- Covers and seals the front of a wall-mount control box, and carries its operators. Dust and dripping oil.
- Datum: centre of the opening, at the top of its raised rim. The rim is 356 mm high and 349 mm wide outside; the body's front face is 20 mm behind it.
- A sponge gasket, 12 x 6 mm, is to be squeezed to 4 mm.
- Hinge axis: 185.7 mm to one side, 14.8 mm behind the datum. The fixed knuckles have a 5.2 mm radius, and the moving leaf is welded to the door 5.2 mm inboard of the axis.
- Two clamp noses press 13 mm behind the datum, 119 mm above and below centre, from 182.5 to 189.5 mm out. Each gives 125 N.
- The hinge pin's bent top end reaches 178.75 mm above centre and 16 mm inboard of the axis. The shut door must trap it.
- Openings: display 228.6 wide x 188 mm high, one 22 mm stop, one 30 mm button. The stop takes a 200 N slap.
- 3,000 a year.

A flat sheet would neither shed oil nor stay stiff, so the door is a pan, 368 x 361 mm, whose skirts hang 4 mm outside the rim. It is 2 mm DC01, laser cut and folded, with corners welded and dressed before powder coating.

The skirts are 21 mm deep. On the hinge side the skirt is only 17.5 mm, to clear the fixed knuckles. The other three turn out into a 7.5 mm ledge. The clamps press on one, and all stiffen their edges. The ledges stop 13 mm short of the corners.

The display opening sits high, which leaves a strip 154 mm deep for stop and button, 77 mm apart. The skirt below helps that strip against the slap, which still needs a test. The operator holes have key recesses and allow for paint.

A tab 8 mm wide and 3 mm long on the top skirt stands over the pin's bent end and traps it.

The model, in CadQuery:

```python
"""Door. The origin is the centre of its front face, 6 mm in front of the brief's datum; +x is up on the wall, +y toward the hinge, +z out to the front."""

import cadquery as cq

T = 2
BEND_R = 2
CORNER = BEND_R + T
DOOR_L = 368
DOOR_W = 361
SKIRT = 21
HINGE_SKIRT = 17.5  # clears the fixed knuckles
LEDGE, LEDGE_SHORT, LEDGE_R = 7.5, 13, 2  # out-turned edge of three skirts, which ends short of the corners
LEDGE_L, END_LEDGE_L = DOOR_L - 2 * LEDGE_SHORT, DOOR_W - 2 * LEDGE_SHORT
RELIEF = 1  # slits at the ends of bends
CUTOUT, CUTOUT_AT = (188, 228.6), (64, 7.5)  # 7.4 x 9 in; the box is tight only once a display closes it
STOP_AT = (-112, CUTOUT_AT[1])
BUTTON_AT = (STOP_AT[0], -69.5)
STOP_HOLE = (22.5, 3.4, 24.4)  # IEC 60947-5-1 D22: diameter, width of the key recess, height over both; with room for the powder
BUTTON_HOLE = (30.8, 5, 33.3)  # IEC 60947-5-1 D30, likewise
PAN_W = DOOR_W - 2 * CORNER
GUARD_W, GUARD_H, GUARD_Y = 8, 3, 173.5  # tab on the top skirt; it bars the pin's tail while the door is shut, so a locked box keeps its pin


def both_sides(half):
    return [(-x, y) for x, y in reversed(half)] + half


DOOR_END_LINE = both_sides([(DOOR_L / 2 - T / 2, -T / 2), (DOOR_L / 2 - T / 2, -SKIRT)])
DOOR_SIDE_LINE = [(T / 2 - DOOR_W / 2, -SKIRT), *both_sides([(DOOR_W / 2 - T / 2, -T / 2)]), (DOOR_W / 2 - T / 2, -HINGE_SKIRT)]
LEDGE_LINE = [(-DOOR_W / 2 - LEDGE, T / 2 - SKIRT), (T / 2 - DOOR_W / 2, T / 2 - SKIRT)] + DOOR_SIDE_LINE[1:]
END_LEDGE_LINE = both_sides([(DOOR_L / 2 - T / 2, -T / 2), (DOOR_L / 2 - T / 2, T / 2 - SKIRT), (DOOR_L / 2 + LEDGE, T / 2 - SKIRT)])


def bent(plane, line, length, t=T, r=BEND_R):
    """Sheet that is bent at the right-angled corners of its middle line, centred on the plane."""
    points = [cq.Vector(x, y) for x, y in line]
    outline = cq.Workplane(plane).workplane(offset=-length / 2)
    for way in (points, points[::-1]):  # along the right side, then back along the other
        steps = [(b - a).normalized() for a, b in zip(way, way[1:])]
        sides = [cq.Vector(s.y, -s.x) * (t / 2) for s in steps]
        start = way[0] + sides[0]
        outline = outline.moveTo(start.x, start.y)
        for i, point in enumerate(way[1:-1]):
            a, b = steps[i], steps[i + 1]
            corner = point + sides[i] + sides[i + 1]
            radius = r + t if a.cross(b).z > 0 else r
            bend = corner - a * radius
            outline = outline.lineTo(bend.x, bend.y).tangentArcPoint(corner + b * radius, relative=False)
        end, cap = way[-1] + sides[-1], way[-1] - sides[-1]
        outline = outline.lineTo(end.x, end.y).lineTo(cap.x, cap.y)
    return outline.close().extrude(length)


def keyed(at, d, width, height):
    """Round hole with a key that points up the wall."""
    key = height - d / 2
    return (
        cq.Workplane("XY", origin=(*at, 0))
        .circle(d / 2)
        .extrude(-T)
        .moveTo(key / 2, 0)
        .rect(key, width)
        .extrude(-T)
    )


door = bent("YZ", DOOR_SIDE_LINE, DOOR_L)
door = door.cut(cq.Workplane("XY").rarray(DOOR_L - CORNER, 1, 2, 1).rect(CORNER, PAN_W).extrude(-T))
door = door.union(bent("XZ", DOOR_END_LINE, PAN_W - 2 * RELIEF))

# the end skirts close the corners
door = door.union(
    cq.Workplane("XY", origin=(0, 0, -SKIRT))
    .rarray(DOOR_L - T, 1, 2, 1)
    .rect(T, DOOR_W - 2 * T - RELIEF / 2)
    .extrude(SKIRT - CORNER - RELIEF)
)

# ledge for the clamps
door = door.cut(
    cq.Workplane("XY", origin=(0, -DOOR_W / 2, -SKIRT))
    .rect(LEDGE_L + 2 * RELIEF, 2 * T)
    .extrude(CORNER + RELIEF)
)
door = door.union(bent("YZ", LEDGE_LINE, LEDGE_L))

# ledges of the end skirts
door = door.cut(
    cq.Workplane("XY", origin=(0, 0, -SKIRT))
    .rarray(DOOR_L, 1, 2, 1)
    .rect(2 * T, END_LEDGE_L + 2 * RELIEF)
    .extrude(CORNER + RELIEF)
)
door = door.union(bent("XZ", END_LEDGE_LINE, END_LEDGE_L))

door = door.union(
    cq.Workplane("XY", origin=(DOOR_L / 2 - T / 2, GUARD_Y, -SKIRT))
    .rect(T, GUARD_W)
    .extrude(-GUARD_H)
)
door = door.edges("|Z").edges("<X or >X or <Y").fillet(LEDGE_R)

door = door.cut(cq.Workplane("XY", origin=(*CUTOUT_AT, 0)).rect(*CUTOUT).extrude(-T))
door = door.cut(keyed(STOP_AT, *STOP_HOLE))
door = door.cut(keyed(BUTTON_AT, *BUTTON_HOLE))

result = door
```
